Front caster wheel of a robotic mower: the half that holds the bearings. A closed cap forms the other half of the wheel. Distances run along the axle from the wheel's middle, toward the arm that carries it.
- The axle lies 43 mm above the ground. The arm's face is at +22 mm.
- Two bearings, 8 x 22 x 7, stand on the axle from −8 to −1 and from 7 to 14 mm, one pushed in from each side.
- The cap meets this part at 0, with three 2.9 mm screws at radius 26. Its tread is 3 mm thick there and has a recess of radius 41.45, 1.7 mm deep.
- One wheel may carry the nose's whole weight, 45 N, over stones and kerbs.
- It must roll over turf without cutting in at its edges, and shed wet grass.
- 40,000 a year.

Both bearings go into this half, so that one part sets their alignment and the cap carries no fit. The hub's tube therefore runs on 8 mm past the joint. Its seats are bored after moulding, for a press of 0.07 mm, and a shoulder between them stops each bearing.

With 45 N at the wheel's middle, the bearings centred at −4.5 and 10.5 mm take 31.5 and 13.5 N.

PP is tough when it hits a stone, and wet grass hardly sticks to it. The tread curves from radius 43 at the middle to 32 at the face, 18 mm out, so no edge digs into the turf and the arm is 4 mm clear. The wheel is hollow, with 3 mm under the tread and 2.5 mm in the face, which avoids sink marks. All the load passes from the tread through that face into the hub's tube, 17 mm beside the wheel's middle. If the two met inside in a sharp corner, knocks on kerbs could start a crack there, so this root has a radius of 1 mm, 0.4 of the face's thickness.

A lip reaches 1.5 mm into the cap's recess and covers the joint against grit. Three bosses have pilots 9 mm long for the cap's screws.

CAD program (FreeCAD, mm):

```python
"""Caster wheel."""

import math
import FreeCAD as App
import Part
from FreeCAD import Vector

WALL = 3
THIN_WALL = 2.5
DRAFT = 1
BORE_DRAFT = 0.6
ROOT_R = 1  # inside corner at the root of the hub's tube
BEARING_PRESS, SEAT_LEAD = 0.07, 0.5  # bearing seats are bored after moulding
SMALL_PILOT = 2.25
SMALL_BOSS = 6
CASTER_R = 43
CASTER_W, CASTER_FACE_R, CASTER_SCREW_R, CASTER_WELL_D = 36, 32, 26, 8.5
CASTER_BEARING, CASTER_SPACER = (8, 22, 7), 8  # 608
ARM_GAP = 22
SHOULDER_L = 30


def rise(angle):
    return math.tan(math.radians(angle))


def polar(r, angle):
    return Vector(r * math.cos(math.radians(angle)), r * math.sin(math.radians(angle)), 0)


def around(r, count, start=0):
    return [polar(r, start + 360 * k / count) for k in range(count)]


def revolved(wire):
    return Part.Face(wire).revolve(Vector(0, 0, 0), Vector(0, 0, 1), 360)


def lathe(*outline):
    """An outline of (r, z), revolved about z."""
    points = [Vector(r, 0, z) for r, z in outline]
    return revolved(Part.makePolygon(points + points[:1]))


def pin(d, root, tip, draft=DRAFT):
    """A drafted round, d across at its tip and wider at its root."""
    return lathe((0, root), (d / 2 + abs(tip - root) * rise(draft), root), (d / 2, tip), (0, tip))


def bosses(places, d, root, tip, draft=DRAFT):
    return [pin(d, root, tip, draft).translated(p) for p in places]


def holes(places, d, mouth, floor, draft=0):
    """Holes, d across at the mouth."""
    return bosses(places, d - 2 * abs(floor - mouth) * rise(draft), mouth, floor, draft)


def pilot(d, mouth, floor):
    """A cored hole for a thread-forming screw, with its lead-in."""
    way, taper = math.copysign(0.6, floor - mouth), abs(floor - mouth) * rise(BORE_DRAFT - 0.05)
    return lathe((0, mouth), (d / 2 + 0.6, mouth), (d / 2 + 0.03, mouth + way), (d / 2 + 0.03 - taper, floor), (0, floor))


def pilots(places, d, mouth, floor):
    return [pilot(d, mouth, floor).translated(p) for p in places]


def tangent_arc(start, end, tangent):
    """An arc in the XZ plane that leaves start along tangent."""
    chord = end - start
    normal = Vector(-tangent.z, 0, tangent.x).normalize()
    reach = chord.dot(chord) / (2 * chord.dot(normal))
    centre = start + normal * reach
    out = (start + end) * 0.5 - centre
    middle = centre + out.normalize() * abs(reach)
    return Part.Arc(start, middle, end).toShape()


def caster_half(side):
    """Half the hollow wheel, on that side of its middle."""
    z, t = side * CASTER_W / 2, THIN_WALL
    tangent = Vector(-0.03, 0, side)
    rim, inner_rim = Vector(CASTER_R, 0, 0), Vector(CASTER_R - WALL, 0, 0)
    corner, inner_corner = Vector(CASTER_FACE_R, 0, z), Vector(CASTER_FACE_R - 1.8, 0, z - side * t)
    top, under = Vector(0, 0, z), Vector(0, 0, z - side * t)
    return revolved(Part.Wire([
        tangent_arc(rim, corner, tangent),
        Part.makeLine(corner, top),
        Part.makeLine(top, under),
        Part.makeLine(under, inner_corner),
        tangent_arc(inner_rim, inner_corner, tangent),
        Part.makeLine(inner_rim, rim),
    ]))


def caster_seats():
    """Where the two bearings begin on the axle."""
    far = ARM_GAP - SHOULDER_L
    return far, far + CASTER_BEARING[2] + CASTER_SPACER


face, screws, (far, near), (_, od, width) = CASTER_W / 2, around(CASTER_SCREW_R, 3, 180), caster_seats(), CASTER_BEARING
seat = (od - BEARING_PRESS) / 2

wheel = caster_half(1)
lip = lathe(*((CASTER_R - WALL + r, z) for r, z in ((-0.6, 7), (0.6, 7), (1.1, 0), (1.05, -1.5), (-0.4, -1.5))))
wheel = wheel.fuse(lip).removeSplitter()
wheel = wheel.fuse(pin(od + 5, face - 1, far, BORE_DRAFT)).removeSplitter()

# The tube's root in the face, which carries all the load
root = [e for e in wheel.Edges
        if isinstance(e.Curve, Part.Circle)
        and abs(e.CenterOfMass.z - face + THIN_WALL) < 0.1 and e.Curve.Radius < CASTER_SCREW_R]
wheel = wheel.makeFillet(ROOT_R, root)

wheel = wheel.multiFuse(bosses(screws, CASTER_WELL_D + 3.5, face - 2, 7)).removeSplitter()
wheel = wheel.multiFuse(bosses(screws, SMALL_BOSS + 0.5, 7, 0)).removeSplitter()
for hole in holes(screws, CASTER_WELL_D, face, 9, DRAFT):
    wheel = wheel.cut(hole)
for hole in pilots(screws, SMALL_PILOT, 0, 9):
    wheel = wheel.cut(hole)
bore = lathe((0, far), (seat + SEAT_LEAD, far), (seat, far + SEAT_LEAD), (seat, far + width), (od / 2 - 1.3, far + width),
             (od / 2 - 1.4, near), (seat, near), (seat, face - SEAT_LEAD), (seat + SEAT_LEAD, face), (0, face))
wheel = wheel.cut(bore).removeSplitter()

result = wheel
Part.show(result)
```
